One of five push keys on a toy robot's belly, this one sets the volume. Datum: the key pad's centre, with x toward the robot's right and z up, and the seat behind the belly against which the key rests.

The hole's nominal outline runs (9.5, 2.5), arc through (6.9, 6.3) to (2.9, 8.4), (2.9, 15.0), arc through (10.9, 11.0) to (16.4, 2.8). The real hole is 0.35 mm larger all round, has its four corners rounded to a 1 mm radius and narrows forward by 0.6 degrees a side. The curved belly skin is 8 to 11 mm ahead of the seat.

A groove 1.7 mm wide leaves the hole's straight inner edge at z = 11.7. It reaches 1.9 mm sideways from the nominal edge and runs 2.45 mm forward from the seat. No other hole has it there, except the mirrored one.

A rubber dome at (9, 8.5), 4 mm across on top, stands 0.8 mm behind the seat when free. It needs 0.2 mm of preload and 0.8 mm of travel. Small fingers must find the key by touch. 50,000 a year.

The key is a hollow ABS cap, moulded in one piece. Its sides follow the hole with a 0.25 mm gap and the same draft, so the gap stays even along the whole depth.

The top copies the belly's curve 1.5 mm proud. Pressed by 0.8 mm it still stands 0.7 mm out, so a finger never has to push into the hole. A flange, 1 mm thick and about 1 mm wider all round, rests on the seat and keeps the key from falling out. Its back lies 1 mm behind the seat, which gives the dome its 0.2 mm of preload.

The walls are 1.2 mm and the top about 1.5 mm. A blade inside, 1.2 mm thick and set at 45 degrees, bridges the 4 mm between the inner and outer curved walls. It comes down over the dome's middle and presses it squarely.

A 1.2 mm rib on the straight edge fits the groove. The key cannot be turned round into the opposite lower hole, whose outline is the same.

The model, in build123d:

```python
"""Volume key, drawn where it stands in the robot: x runs to the robot's left, y to its back and z up from the ground.

The pad's centre is at x = 0, z = 101.6 and the seat at y = -30, so the key lies at negative x.
"""

import math
from bisect import bisect
from functools import cache
from itertools import accumulate
from build123d import *

FRONT = -1
LEFT, RIGHT = 1, -1  # the robot's sides, along x
RIB = 1.2
RIB_DRAFT = 0.6
PROUD = 1.5  # trims and keys above the shell
CHEST = ((76, 8, 17, 8), (78, 16, 24, 11), (82, 25, 30.5, 14), (88, 31.5, 35, 18), (101, 37.5, 39.5, 25), (120, 42.5, 41, 29), (138, 45, 41.5, 30),
         (150, 44.8, 39.5, 29.5), (160, 43.3, 35.5, 27), (168, 40.5, 29.5, 23), (172, 37, 24.5, 19), (174.5, 31, 18, 13), (175.5, 24, 11, 8))
CHEST_FULL = 2.8
PAD_Z = 101.6
MIDDLE_KEY_D = 11.2
ARC_KEY = [(9.5, 2.5), [(6.9, 6.3), (2.9, 8.4)], (2.9, 15.0), [(10.9, 11.0), (16.4, 2.8)]]
KEY_PRESS = (9.0, 8.5)  # where an arc key meets its dome
KEY_Y = -30.0
KEY_FLANGE = 1.0
KEY_RIB_REACH, KEY_RIB_L = 1.4, 2.2  # a rib that fits the groove of the key's own hole only
KEY_RIBS = {0: ((0, -MIDDLE_KEY_D / 2), 90), 1: ((2.9, 11.7), 0), -1: ((13, -2.6), 90)}  # of the middle, upper and lower keys: place and direction


def lean(degrees):
    return math.tan(math.radians(degrees))


@cache
def smoothed(rows, steps=300):
    """Rows at small even steps, on curves that pass through the given ones and never overshoot them."""
    spans = [math.hypot(b[0] - a[0], max(abs(v - u) for u, v in zip(a[1:], b[1:]))) for a, b in zip(rows, rows[1:])]
    rates = [[(v - u) / h for u, v in zip(a, b)] for a, b, h in zip(rows, rows[1:], spans)]
    slopes = [rates[0], *([2 * p * q / (p + q) if p * q > 0 else 0 for p, q in zip(a, b)] for a, b in zip(rates, rates[1:])), rates[-1]]
    marks, fine = [0, *accumulate(spans)], []
    for i in range(steps + 1):
        k = min(bisect(marks, s := marks[-1] * i / steps), len(spans)) - 1
        t, h = (s - marks[k]) / spans[k], spans[k]
        fine.append([(1 + 2 * t) * (1 - t) ** 2 * a + t * (1 - t) ** 2 * h * p + t * t * (3 - 2 * t) * b + t * t * (t - 1) * h * q
                     for a, b, p, q in zip(rows[k], rows[k + 1], slopes[k], slopes[k + 1])])
    return fine


def stations(rows, wall, shut, count):
    """Rows for a loft that lies wall inside the given ones. shut: 1 for an end, low or high, that has a wall of its own."""
    fine = smoothed(rows)
    low, high = rows[0][0] + shut[0] * wall, rows[-1][0] - shut[1] * wall
    heights = [low + (r[0] - rows[0][0]) * (high - low) / (rows[-1][0] - rows[0][0]) for r in fine[::(len(fine) - 1) // count]]
    columns = []
    for k in (1, 2, 3):
        line = []
        for a, r, b in zip([fine[0], *fine], fine, [*fine[1:], fine[-1]]):
            run = math.hypot(b[0] - a[0], b[k] - a[k])
            line.append((r[0] + wall * (b[k] - a[k]) / run, r[k] - wall * (b[0] - a[0]) / run))
        pairs = [line[(i := min(max(bisect(line, (z, 0)), 1), len(line) - 1)) - 1:i + 1] for z in heights]
        columns.append([a[1] + (b[1] - a[1]) * (z - a[0]) / (b[0] - a[0]) for z, (a, b) in zip(heights, pairs)])
    return list(zip(heights, *columns))


def oval(degrees, full):
    """A point of the unit superellipse."""
    c, s = math.cos(math.radians(degrees)), math.sin(math.radians(degrees))
    r = (abs(c) ** full + abs(s) ** full) ** (-1 / full)
    return r * c, r * s


def curve(points):
    return Edge.make_spline([Vector(p) for p in points], parameters=list(range(len(points))))


@cache
def chest(side, wall=0.0):
    """Half of chest and belly, with draft; it runs 1 past the seam."""
    sections = []
    for z, half, *depths in stations(CHEST, wall, (1, 1), 25):
        depth = depths[side > 0] + 1
        points = [((half - lean(1.5) * (v * depth - 1)) * u, side * (v * depth - 1), z) for u, v in (oval(10 * k, CHEST_FULL) for k in range(19))]
        sections.append(Wire([curve(points), Edge.make_line(points[-1], points[0])]))
    return Solid.make_loft(sections)


def facing(at, way):
    """The plane through a point whose z is the given way."""
    return Plane(at, x_dir=(0, 1, 0) if abs(way[0]) == 1 else (1, 0, 0), z_dir=way)


def front_view(y):
    """A sketch plane whose x and y are the robot's x and z; it looks to the front."""
    return Plane.XZ.offset(-y)


def turned(profile, plane=Plane.XY):
    """A profile of (radius, height), revolved about the plane's z."""
    section = Face(Wire.make_polygon([(r, 0, z) for r, z in profile]))
    return plane * Solid.revolve(section, 360, Axis.Z)


def rod(plane, d, start, end, draft=0.0):
    """A round pin along the plane's z, d across at its start, that widens toward its end."""
    return turned([(0, start), (d / 2, start), (d / 2 + abs(end - start) * lean(draft), end), (0, end)], plane)


def block(plane, width, height, start, end, draft=RIB_DRAFT, corner=0.0):
    """A rib or pocket along the plane's z, width by height at its start, that widens toward its end."""
    with BuildPart() as piece:
        for z, grow in ((start, 0), (end, abs(end - start) * lean(draft))):
            with BuildSketch(plane.offset(z)):
                if corner:
                    RectangleRounded(width + 2 * grow, height + 2 * grow, corner + grow)
                else:
                    Rectangle(width + 2 * grow, height + 2 * grow)
        loft(ruled=True)
    return piece.part


def outline(steps, corner=0.0, grow=0.0):
    """A face from its corners, grown all round. An inner list is an arc's middle and end; a half that starts and ends on x = 0 is mirrored."""
    marks = [(Vector(p), isinstance(step, list) and p is step[0]) for step in steps for p in (step if isinstance(step, list) else [step])]
    mirrored = marks[0][0].X == marks[-1][0].X == 0
    marks += [(Vector(-p.X, p.Y), middle) for p, middle in marks[-2:0:-1]] * mirrored
    ring = [p for p, _ in marks]
    turn = math.copysign(1, sum(a.cross(b).Z for a, b in zip(ring, ring[1:] + ring)))
    out = [(b - a).normalized().cross(Vector(0, 0, turn)) for a, b in zip(ring, ring[1:] + ring)]
    ring = [p + (out[k - 1] + out[k]) * (grow / (1 + out[k - 1].dot(out[k]))) for k, p in enumerate(ring)]
    with BuildSketch() as sketch:
        with BuildLine():
            for k, (_, middle) in enumerate(marks):
                if middle:
                    ThreePointArc(ring[k - 1], ring[k], ring[(k + 1) % len(ring)])
                elif not marks[k - 1][1]:
                    Line(ring[k - 1], ring[k])
        make_face()
        if corner:
            fillet([v for v in sketch.vertices() if not mirrored or abs(v.X) > 0.01], corner)
    return sketch.sketch


def prism(steps, start, end, draft=0.0, grow=0.0, corner=0.0):
    """An outline of the front view, grown all round, drawn forward from start; it narrows toward the end."""
    with BuildPart() as piece:
        for y in (start, end):
            with BuildSketch(front_view(y)):
                add(outline(steps, corner, grow - (start - y) * lean(draft)))
        loft(ruled=True)
    return piece.part


BACK = (0, 1, 0)
AHEAD = (0, -1, 0)


def key_prism(across, up, start, end, draft, grow):
    """A key's outline drawn forward; (0, 0) is the middle key."""
    if not across:
        return rod(facing((0, 0, PAD_Z), BACK), MIDDLE_KEY_D + 2 * grow, start, end, -draft)
    moved = lambda p: (across * p[0], PAD_Z + up * p[1])
    return prism([[moved(p) for p in step] if isinstance(step, list) else moved(step) for step in ARC_KEY], start, end, draft, grow, 1.0)


KEYS = {"Walk key": (0, 0), "Melody key": (LEFT, 1), "Volume key": (RIGHT, 1), "Tale key": (LEFT, -1), "Song key": (RIGHT, -1)}


def key_rib(across, up, play=0.0):
    """It keeps the middle key from turning, and an upper key out of a lower key's hole; with play, its groove."""
    (x, z), angle = KEY_RIBS[up]
    sizes = (2 * KEY_RIB_REACH + 4 * play, RIB + 2 * play)
    return block(facing((across * x, 0, PAD_Z + z), BACK), *(sizes[::-1] if angle else sizes), KEY_Y - KEY_RIB_L - play, KEY_Y + KEY_FLANGE)


def key(across, up):
    """A hollow cap whose top follows the belly, with a flange, a rib and a stem that presses its dome."""
    back = KEY_Y + KEY_FLANGE
    with BuildPart() as hollow:
        add(key_prism(across, up, back + 0.5, -46, RIB_DRAFT, -1.1))
        add(chest(FRONT, -0.04), mode=Mode.INTERSECT)
        press = facing((across * KEY_PRESS[0], back, PAD_Z + up * KEY_PRESS[1]), AHEAD)
        add(block(press.rotated((0, across * up * 45, 0)).shift_origin(press.origin), RIB, 9, 0, 16) if across else rod(press, 2.6, 0, 16, RIB_DRAFT), mode=Mode.SUBTRACT)
    with BuildPart() as cap:
        add(key_prism(across, up, KEY_Y, -46, RIB_DRAFT, 0.1))
        add(chest(FRONT, -PROUD), mode=Mode.INTERSECT)
        add([key_prism(across, up, back, KEY_Y, 0, 1.0), key_rib(across, up)])
        add(hollow.part, mode=Mode.SUBTRACT)
    return cap.part


result = key(*KEYS['Volume key'])
```
